- Short cross shaft in a robot's wrist, with a bevel gear at one end and a spur gear at the other.
- Datum: the point where its axis crosses the driving shaft's; lengths run outward.
- Bevel gear: 30 mm bore, keyed, from 24 to 58 mm, with a 0.5 mm shim behind it.
- One double-row bearing, 30 x 72 x 30.2, begins at 62 mm and must hold the shaft both ways.
- Spur gear: 20 mm bore, keyed, from 118 to 134 mm. The housing's lid is at 136 mm.
- Peak torque 82 N m, reversing, at 1,100 rpm. That puts 3,150 N on the bevel teeth and 2,280 N on the spur teeth, both outside the bearing.
- Greased room. Quantity: 3,000 a year.

Everything hangs on one bearing, so the shaft is solid and thickest near it. A 38 mm collar, 3.5 mm wide, stands between shim and bearing: the bevel gear's thrust goes through it into the inner ring. A circlip in a groove on the other side holds the ring the other way.

Beyond the bearing the shaft steps to 26 mm, whose end is the spur gear's shoulder, and then to 20 mm. This last seat is the weakest place in torsion, and is 19.4 mm thick in the relief groove at its shoulder: 82 N m over 1,430 mm³ is 57 MPa. The groove runs 1 mm into the key seat, and the two notches together can treble that to 170 MPa; tempered 42CrMo4 bears about 250 MPa as the load reverses. The seat is 0.04 mm oversize, so the gear is pressed on and doesn't work loose as the load reverses.

The shaft begins at 30 mm, inside the bevel gear, and is 104 mm long. It is turned from bar, key-seated, and ground on its seats.

The inner corners on both sides of the collar, at 58.5 and 62 mm, and at the spur gear's shoulder, at 118 mm, have reliefs for that grinding. In a plain corner the wheel leaves a radius, which would hold the shim and the spur gear off their shoulders. Each relief is a groove 0.3 mm deep and 2 mm wide, with a radius of 0.2 mm: one larger than the depth would stand above the seat and hold off the shim, whose edge is sharp. Beside the collar 29.4 mm are left, which the bevel gear's load bends with about 50 MPa.

The model, in CadQuery:

```python
"""Bend bevel shaft. z = 0 is its end inside the bevel gear, 30 mm out from the brief's datum."""

import cadquery as cq

KEYS = {20: (6, 14, 3.5),  # DIN 6885-1, by shaft: width, length, shaft depth
        30: (8, 18, 3.1)}  # DIN 6885-3, low keys
SHAFT_CLIPS = {30: (28.6, 1.5)}  # DIN 471, by shaft: groove, thickness
SHIM_T = 0.5
LEAD_IN = 0.5
BEARING_FIT = 0.01
HUB_FIT = 0.04
PLAY = 0.1
BEND_GEAR_WIDTH = 16
BEND_MITRE_BACK = 58  # mounting distance
BEND_GEAR_Y = 118
WIDE_BEARING_Y = 62
WIDE_BEARING_WIDTH = 30.2  # 3306, ISO 15
SHAFT_START = 30
STEPS = (  # diameter, end, ends with a lead-in
    (30 + BEARING_FIT, BEND_MITRE_BACK + SHIM_T, "<Z"),
    (38, WIDE_BEARING_Y, "<Z or >Z"),
    (30 + BEARING_FIT, 97, ">Z"),
    (26, BEND_GEAR_Y, ">Z"),
    (20 + HUB_FIT, BEND_GEAR_Y + BEND_GEAR_WIDTH, ">Z"),
)
KEY_SEATS = ((30, 44), (20, BEND_GEAR_Y + BEND_GEAR_WIDTH / 2))  # diameter, middle
CLIP_GROOVES = ((30, WIDE_BEARING_Y + WIDE_BEARING_WIDTH),)  # diameter, start
RELIEF_DEPTH, RELIEF_W, RELIEF_R = 0.3, 2, 0.2  # the radius is smaller than the depth, so that it ends below the seat
RELIEFS = ((30, BEND_MITRE_BACK + SHIM_T - RELIEF_W), (30, WIDE_BEARING_Y), (20, BEND_GEAR_Y))  # for the grinding wheel, at the shoulders: seat, start


def ring(bore, d, width, start):
    return cq.Workplane("XY", origin=(0, 0, start)).circle(d / 2).circle(bore / 2).extrude(width)


# turned steps
part = cq.Workplane("XY")
start = SHAFT_START
for d, end, corners in STEPS:
    step = (
        cq.Workplane("XY", origin=(0, 0, start - SHAFT_START))
        .circle(d / 2)
        .extrude(end - start)
        .faces(corners)
        .edges()
        .chamfer(LEAD_IN)
    )
    part = part.union(step)
    start = end

# circlip grooves
for d, start in CLIP_GROOVES:
    groove, thickness = SHAFT_CLIPS[d]
    part = part.cut(ring(groove, d + 4, thickness + PLAY, start - SHAFT_START))

# grinding reliefs
for d, start in RELIEFS:
    relief = (
        ring(d - 2 * RELIEF_DEPTH, d + 2, RELIEF_W, start - SHAFT_START)
        .edges("%CIRCLE")
        .edges(cq.selectors.RadiusNthSelector(0))
        .fillet(RELIEF_R)
    )
    part = part.cut(relief)

# key seats
for d, middle in KEY_SEATS:
    width, length, depth = KEYS[d]
    seat = (
        cq.Workplane("YZ", origin=(d / 2 - depth, 0, middle - SHAFT_START))
        .slot2D(length, width, 90)
        .extrude(depth + 1)
    )
    part = part.cut(seat)

result = part
```
